This piece joins a robot's elbow reducer to its forearm tube and lets the cables in. Origin where the elbow axis y crosses the forearm axis x; z up; mm.
- Reducer output: 220 pilot against y = 82; twelve M12, class 12.9, on 186, driven from the −y side; two 10 mm dowels on 186. It is closed in the middle and has an O-ring in its face, outside the screws.
- Reducer case, which turns relative to this piece: 255 diameter, then a 295 flange from y = 147, with sixteen M12 screw heads on 275 that stand out to y = 135. Lip seal 255 × 280 × 12.
- Upper arm: its face is at y = 180, on a round head of 156 radius.
- Forearm: flange at x = 229, spigot 150, twelve M10 on 196, 8 mm dowel at y = 98.
- Stop buffers on the upper arm: they meet faces 19 mm either side of a ray 28° above x, at radius 209 and y = 160, leaning 14°.
- Conduit fitting: on top at x = 111, y = 42; opening 58, two M5 on 80.
- Round cover, 289 × 5, on the −y side.
- Torque 7,800 N m peak; grease inside, oil mist outside; 300 yearly.

The elbow must turn a wide drum into a tube flange at right angles to it, with a passage for cables between. A sand casting with inside cores does this in one piece. Its mass lies close to the elbow axis, so ductile iron costs the drive little and gives a stiff seat.

The drum has a 156 mm radius and flares down at 12.5° to a 112 mm radius flange. Walls are about 11 mm, but 7.5 mm in the rim round the reducer's flange. The web that takes the reducer is 18 mm thick, and its twelve screws hold by friction: 12 × 60 kN × 0.15 × 0.093 m = 10,000 N m, above the 7,800 peak. They are reached from a round recess, where the cover lands on three small pads.

The far face stops at y = 176, 4 mm short of the upper arm. The stop lug tapers from 70 to 18 mm in width, so it is thickest at its root, where bending is greatest. Cables enter through a 58 mm hole in the sloping top, on a flat pad for the fitting.

The model, in CadQuery:

```python
"""Elbow."""

from math import cos, radians, sin, tan
import cadquery as cq

FOREARM_Y = 70
STOCK = 3
PITCH = {3: 0.5, 4: 0.7, 5: 0.8, 6: 1, 8: 1.25, 10: 1.5, 12: 1.75, 16: 2}
CLEAR = {3: 3.4, 4: 4.5, 5: 5.5, 6: 6.6, 8: 9, 10: 11, 12: 13.5, 16: 17.5}
SPOT_D = {4: 8, 5: 10, 6: 11, 8: 15, 10: 18, 12: 20, 16: 26}
FINE_PITCH = 1  # M10 x 1, for the grease plug
PIN_PRESS = 0.03


def polar(r, angle):
    return r * cos(radians(angle)), r * sin(radians(angle))


def ring(d, count, start=0):
    return [polar(d / 2, start + 360 * k / count) for k in range(count)]


def corners(u, v):
    return [(u, v), (-u, v), (-u, -v), (u, -v)]


MARK_W = 24
MARK_H = 14
J3_MARK_ANGLE = 160
J3_FACE = 152
J3_FLANGE_Y = 217
J3_CARRIER_D = 220
J3_SPIGOT_D = 255
J3_FLANGE_D = 295
J3_CARRIER_SCREWS = ring(186, 12, 15)
J3_DOWELS = ring(186, 2)
J3_SEAL = (255, 280, 12)
DRUM_R, DRUM_NEAR, DRUM_FAR, DISH_R, ELBOW_COVER_T, ELBOW_WEB = 156, 45, 176, 146, 5, 64
ELBOW_X, ROOT_R, ELBOW_SLOPE, ELBOW_WALL, ELBOW_FLAT = 229, 112, 12.5, 11, -112
ELBOW_COVER_SCREWS, ELBOW_EYE = ring(274, 3, 83), 116
CABLE_HOLE, CABLE_PAD_H, CABLE_PAD_SCREWS = (112, 42, 58), 2.5, ring(80, 2, 40)
ELBOW_LUG_ANGLE, ELBOW_LUG = 28, ((95, 202, 56, 70), (DRUM_FAR + 24, 212, 20, 18))  # y, radius, length and width at its root and tip
ROOT_SCREWS = ring(196, 12, 15)
ROOT_DOWEL = [(98, 0)]
ROOT_SPIGOT_D = 150


def near(y):
    return cq.Plane((0, y, 0), (1, 0, 0), (0, -1, 0))


def far(y):
    return cq.Plane((0, y, 0), (1, 0, 0), (0, 1, 0))


def front(x):
    return cq.Plane((x, 0, 0), (0, 1, 0), (1, 0, 0))


def lifted(at, h):
    return cq.Plane(at.toWorldCoords((0, 0, h)), at.xDir, at.zDir)


def radial(at, angle, r, h=0):
    """The plane that faces outward at radius r and height h of the axis of at."""
    way = at.xDir * cos(radians(angle)) + at.yDir * sin(radians(angle))
    return cq.Plane(at.origin + way * r + at.zDir * h, at.zDir.cross(way), way)


def outline(at, points):
    """A closed wire on at with corners (u, v), or (u, v, radius) where they are rounded."""
    spots, runs = [cq.Vector(p[0], p[1]) for p in points], []
    for k, p in enumerate(points):
        here = spots[k]
        if len(p) < 3:
            runs.append([here])
            continue
        a, b = (spots[k - 1] - here).normalized(), (spots[(k + 1) % len(spots)] - here).normalized()
        half = a.getAngle(b) / 2
        runs.append([here + a * (p[2] / tan(half)), here + (a + b).normalized() * (p[2] / sin(half) - p[2]), here + b * (p[2] / tan(half))])
    end = runs[0][0]
    drawn = cq.Workplane(at).moveTo(end.x, end.y)
    for run in runs:
        if (run[0] - end).Length > 1e-6:
            drawn = drawn.lineTo(run[0].x, run[0].y)
        if len(run) > 1:
            drawn = drawn.threePointArc((run[1].x, run[1].y), (run[2].x, run[2].y))
        end = run[-1]
    return drawn.close()


def oblong(at, w, h, r):
    return outline(at, [(u, v, r) for u, v in corners(w / 2, h / 2)])


def rod(at, d, low, high):
    return cq.Workplane(lifted(at, low)).circle(d / 2).extrude(high - low)


def turned(at, points):
    """Revolves the section (radius, height) about the normal of at."""
    return outline(cq.Plane(at.origin, at.xDir, at.yDir * -1), points).revolve(360, (0, 0, 0), (0, 1, 0))


def turned_all(at, spots, points):
    tool = turned(cq.Plane.XY(), points).val()
    return cq.Workplane(at).pushPoints(spots).eachpoint(lambda loc: tool.moved(loc), True)


def bore(at, d, depth, above=STOCK + 1, lead=0):
    """A round seat with a flat floor; lead is its chamfer."""
    mouth = [(d / 2, -lead), (d / 2 + lead, 0), (d / 2, 0)] if lead else []
    return turned(at, [(0, -depth), (d / 2, -depth), *mouth, (d / 2, above), (0, above)])


def point(d, jig=False):
    return d / 2 / tan(radians(59 if jig else 70))


def drill(at, spots, d, depth, above=0.5, ream=False):
    rough = round((d - 0.2) * 20) / 20 if ream else d
    low = [(0, -depth - 2 - point(rough)), (rough / 2, -depth - 2), (rough / 2, -depth)] if ream else [(0, -depth - point(d))]
    return turned_all(at, spots, [*low, (d / 2, -depth), (d / 2, above), (0, above)])


def counterbore(at, spots, d, depth, above=STOCK):
    return turned_all(at, spots, [(0, -depth), (d / 2, -depth), (d / 2, above), (0, above)])


def tap(at, spots, d, depth, above=0.5, jig=False, fine=False):
    pitch = FINE_PITCH if fine else PITCH[d]
    core, deep = round((d - pitch) * 10 + 0.01) / 10, depth + 2 * pitch
    return turned_all(at, spots, [(0, -deep - point(core, jig)), (core / 2, -deep), (core / 2, -depth), (d / 2, -depth), (d / 2, above), (0, above)])


SLOPE_COS, SLOPE_SIN = polar(1, ELBOW_SLOPE)
ELBOW_TOP = cq.Plane((DRUM_R * SLOPE_SIN, 0, DRUM_R * SLOPE_COS), (SLOPE_COS, 0, -SLOPE_SIN), (SLOPE_SIN, 0, SLOPE_COS))
CABLE_PORT = cq.Plane(ELBOW_TOP.toWorldCoords((CABLE_HOLE[0] - ELBOW_TOP.origin.x, CABLE_HOLE[1], 0)), ELBOW_TOP.xDir, ELBOW_TOP.zDir)
FITTING_SEAT = lifted(CABLE_PORT, CABLE_PAD_H)
ELBOW_MARK = radial(far(0), J3_MARK_ANGLE, DRUM_R + 5, DRUM_FAR - 12)
J3_DRAIN = radial(far(0), 115, DRUM_R + 0.5, J3_FACE - FOREARM_Y + 15)
BOSS_COS, BOSS_SIN = polar(1, 58)
ELBOW_BOSS = cq.Plane(
    ELBOW_TOP.toWorldCoords((114, 4, 9)),
    (SLOPE_COS * BOSS_COS, SLOPE_COS * BOSS_SIN, -SLOPE_SIN),
    (SLOPE_SIN * BOSS_COS, SLOPE_SIN * BOSS_SIN, SLOPE_COS),
)


def elbow_body(inset, end):
    """The flare from the drum to the forearm: a cone on the near side, flat above and below on the far side."""
    drum_r = DRUM_R - inset

    def section(x, side, round_):
        r = (drum_r - x * SLOPE_SIN) / SLOPE_COS
        return outline(front(x), [(-r, -r, r), (side, -r, round_), (side, r, round_), (-r, r, r)]).val()

    flare = cq.Solid.makeLoft([section(drum_r * SLOPE_SIN, DRUM_FAR - 25 - inset, 6), section(end, ROOT_R - inset, 30 - inset)], True)
    drum = (
        cq.Workplane(near(DRUM_NEAR + 2))
        .moveTo(*polar(drum_r, 90 - ELBOW_SLOPE))
        .threePointArc((-drum_r, 0), polar(drum_r, ELBOW_SLOPE - 90))
        .close()
        .extrude(DRUM_NEAR + 2 + 30)
    )
    sweep = outline(
        cq.Plane((-36, 0, -200), (1, 0, 0), (0, 0, 1)),
        [(-200, DRUM_NEAR + inset), (-25 + inset, DRUM_NEAR + inset, 160), (150 + inset, ELBOW_FLAT + inset), (300, ELBOW_FLAT + inset), (300, -300), (-200, -300)],
    ).val()
    relief = cq.Solid.extrudeLinear(sweep, [], cq.Vector(0.2, 0, 1).normalized() * 410)
    return cq.Workplane(obj=flare).union(drum).cut(cq.Workplane(obj=relief))


def elbow_lug():
    sections = []
    for y, r, w, h in ELBOW_LUG:
        x, z = polar(r, ELBOW_LUG_ANGLE)
        sections.append(oblong(cq.Plane((x, y, z), (x, 0, z), (0, -1, 0)), w, h, 4).val())
    return cq.Workplane(obj=cq.Solid.makeLoft(sections))


def elbow_skin():
    return (
        elbow_body(0, ELBOW_X - 8)
        .union(rod(far(0), 2 * DRUM_R + 1, DRUM_NEAR + 1, DRUM_FAR + STOCK))
        .union(turned(front(0), [(0, ELBOW_X - 10), (ROOT_R + 0.8, ELBOW_X - 10), (ROOT_R + 0.5, ELBOW_X + STOCK), (0, ELBOW_X + STOCK)]))
        .union(elbow_lug())  # stop lug of J3
        .union(oblong(lifted(ELBOW_MARK, -10), MARK_W + 8, MARK_H + 6, 3).extrude(10, taper=5))
        .union(outline(lifted(ELBOW_TOP, -9), [(22, 14), (178, 6), (178, 96), (22, 116)]).extrude(9 + CABLE_PAD_H))
        .union(cq.Workplane(lifted(ELBOW_BOSS, -24)).slot2D(38 + 26, 26).extrude(24, taper=4))
    )


face, seal = J3_FACE - FOREARM_Y, J3_FLANGE_Y - FOREARM_Y - 18
ledge = DRUM_NEAR + ELBOW_COVER_T


def elbow_room():
    dish = [(0, -150), (DISH_R + 2, -150), (DISH_R, ledge + 1.5), (127, ledge + 1.5), (126, ELBOW_WEB - STOCK, 4), (ELBOW_EYE / 2, ELBOW_WEB - STOCK), (ELBOW_EYE / 2, 90), (0, 90)]
    seat = [(0, face - 4), (70, face - 4, 3), (72, face + STOCK), (J3_CARRIER_D / 2 - STOCK, face + STOCK), (J3_CARRIER_D / 2 - STOCK, face + 8 + STOCK), (J3_SPIGOT_D / 2 - 1, face + 8 + STOCK),
            (J3_SPIGOT_D / 2 - 1, seal - J3_SEAL[2] + STOCK), (J3_SEAL[1] / 2 - STOCK, seal - J3_SEAL[2] + STOCK), (J3_SEAL[1] / 2 - STOCK, seal + STOCK), (J3_FLANGE_D / 2 - 2, seal + STOCK),
            (J3_FLANGE_D / 2 - 2, DRUM_FAR + 20), (0, DRUM_FAR + 20)]
    return (
        elbow_body(ELBOW_WALL, ELBOW_X - 30)
        .union(rod(CABLE_PORT, CABLE_HOLE[2], -35, 20))
        .union(rod(front(0), ROOT_SPIGOT_D - 12, 120, ELBOW_X + 20))
        .cut(rod(far(0), 2 * DRUM_R + 2, -200, 200))
        .union(turned(far(0), dish))
        .cut(turned_all(near(ledge), ELBOW_COVER_SCREWS, [(0, -3), (7.5, -3), (7, STOCK), (0, STOCK)]))  # pads for the cover
        .union(turned(far(0), seat))
    )


elbow = (
    elbow_skin()
    .cut(elbow_room())
    .cut(bore(far(DRUM_FAR), 2 * DRUM_R + 6, 0))
    .cut(bore(far(DRUM_FAR), J3_FLANGE_D + 3, DRUM_FAR - seal, above=0.5, lead=1))
    .cut(bore(far(seal), J3_SEAL[1], J3_SEAL[2], above=0.5, lead=1))
    .cut(bore(far(seal - J3_SEAL[2]), J3_SPIGOT_D + 4, seal - J3_SEAL[2] - face - 8, above=0.5))
    .cut(bore(far(face + 8), J3_CARRIER_D, 8, above=0.5, lead=1))
    .cut(drill(far(face), J3_CARRIER_SCREWS, CLEAR[12], face - ELBOW_WEB + 4))
    .cut(drill(far(face), J3_DOWELS, 10 - PIN_PRESS, 12, ream=True))
    .cut(counterbore(near(ledge), ELBOW_COVER_SCREWS, 17, 0, above=STOCK + 1))
    .cut(tap(near(ledge), ELBOW_COVER_SCREWS, 5, 11, jig=True))
    .cut(counterbore(near(ELBOW_WEB), J3_CARRIER_SCREWS, SPOT_D[12], 0, above=STOCK + 1))
    .cut(bore(front(ELBOW_X), 2 * ROOT_R + 8, 0))
    .cut(bore(front(ELBOW_X), ROOT_SPIGOT_D, 8, above=0.5, lead=1))
    .cut(tap(front(ELBOW_X), ROOT_SCREWS, 10, 21))
    .cut(drill(front(ELBOW_X), ROOT_DOWEL, 8 - PIN_PRESS, 12, ream=True))
    .cut(tap(ELBOW_BOSS, ring(38, 2), 6, 9, jig=True))  # for the gripper's own hoses
    .cut(tap(FITTING_SEAT, CABLE_PAD_SCREWS, 5, 10, jig=True))
    .cut(tap(J3_DRAIN, [(0, 0)], 10, 30, jig=True, fine=True))
)

result = elbow
```
